A clamp's sliding bar must move up freely, never fall back under load, and be let go by a thumb. This part does that. Datum: its pivot axis; x toward the bar, y up along it.

- Pivot: a fixed 5 mm hardened pin across a slot 10.4 mm wide.
- The bar's face is at x = 9.5. Its grooves are 1.2 mm deep at 4 mm pitch, and the face that bears down slopes 35° from square to the bar, rising outward.
- The bar pushes down with 4.4 kN, and the load must not throw the part out.
- A compression spring (4.5 mm outside, 0.7 mm wire, 16 N) bears at about (0, 8), from above and behind, 42° above horizontal.
- The thumb presses toward the bar from behind, below the slot, with 20 N at most. The part can turn 12° that way.
- Dry, lightly greased; 3,000 a year.

The load runs from groove to pivot, so the part is a short strut with a thumb lever on the other side. The nose sits at (10.5, 11), 1 mm into the groove, and its top matches the 35° flank. The push then passes about 1.7 mm on the bar's side of the pivot and draws the nose in.

Contact pressure is about 440 MPa, which calls for hardened 42CrMo4. Investment casting gives the curved outline, thumb grooves and spring pip in one piece; only the 5.1 mm pivot bore is reamed. The finish is blackened.

The lever is 10 mm wide in the slot. Below and behind it widens to a 14 mm tab with five grooves for grip. The thumb acts about 15 mm below the pivot and the spring 6 mm from it, so release takes 6.5 N, rising to about 8.5 N. At 12° the nose clears the bar by over 1 mm. A 2.8 mm pip locates the spring.

CAD program (CadQuery, mm):

```python
"""Pawl."""

from math import cos, radians, sin, tan
import cadquery as cq

PIVOT_U = -17.5
SLEEVE_W = 16
TOOTH_FLANK = 35
PAWL_W, TAB_W = 10, 14
PAWL_BORE, PAWL_BELLY, NOSE_Y, NOSE_LAND, NOSE_FACE, NOSE_BITE = 5.1, 6.5, 11, 0.3, 1.7, 1
NOSE_X = -PIVOT_U - SLEEVE_W / 2 + NOSE_BITE
TAB_X, TAB_TOP, TAB_BOTTOM, THUMB_TOP = -18, -4.5, -21.5, -8
GRIPS, GRIP_PITCH, GRIP_R = 5, 2, 0.6
SPRING_ANGLE = 138
SPRING_ARM = 6
SPRING_SEAT = 5.5
PIP_D = 2.8
PIP_L = 2
FLANK_RISE = tan(radians(TOOTH_FLANK))
BROW = (NOSE_X - NOSE_FACE, NOSE_Y + NOSE_FACE * FLANK_RISE)
SPRING_AT = cq.Location((0, 0, 0), (0, 0, 1), SPRING_ANGLE) * cq.Location(
    (SPRING_SEAT, -SPRING_ARM, 0), (0, 1, 0), 90
)


def outline(corners, width):
    """A plate, centred on XY, from corners (x, y) or (x, y, radius)."""
    plate = (
        cq.Workplane("XY", origin=(0, 0, -width / 2))
        .polyline([c[:2] for c in corners])
        .close()
        .extrude(width)
    )
    for x, y, *radius in corners:
        if radius:
            plate = plate.edges(cq.selectors.NearestToPointSelector((x, y, 0))).fillet(radius[0])
    return plate


def pawl_back(y, *radius):
    """A corner on the face that the spring presses."""
    a = radians(SPRING_ANGLE)
    return ((SPRING_SEAT - y * sin(a)) / cos(a), y, *radius)


def pawl_blank():
    nose = [(PAWL_BELLY, NOSE_Y / 2, 5), (NOSE_X, NOSE_Y - NOSE_LAND), (NOSE_X, NOSE_Y), BROW]
    tab = [(TAB_X, TAB_TOP, 1.5), (TAB_X, TAB_BOTTOM, 2.5), (-9, TAB_BOTTOM + 2, 10), (PAWL_BELLY, -3, 6)]
    lever = [*nose, pawl_back(BROW[1], 1), pawl_back(0, 3), (pawl_back(0)[0], TAB_TOP, 1), *tab]
    thumb = [(TAB_X, THUMB_TOP, 1), (TAB_X, TAB_BOTTOM), (0, TAB_BOTTOM), (0, THUMB_TOP - 7)]
    grips = (
        cq.Workplane("XY", origin=(TAB_X, (THUMB_TOP + TAB_BOTTOM) / 2, -TAB_W / 2))
        .rarray(1, GRIP_PITCH, 1, GRIPS)
        .circle(GRIP_R)
        .extrude(TAB_W)
    )
    pip = cq.Solid.makeCone(PIP_D / 2, PIP_D / 2 - 0.3, PIP_L).moved(SPRING_AT)
    return (
        outline(lever, PAWL_W)
        .union(outline(lever, TAB_W).intersect(outline(thumb, TAB_W)))
        .cut(grips)
        .union(cq.Workplane(obj=pip))
    )


blank = pawl_blank()
bore = cq.Workplane("XY", origin=(0, 0, -TAB_W / 2)).circle(PAWL_BORE / 2).extrude(TAB_W)

result = blank.cut(bore)
```
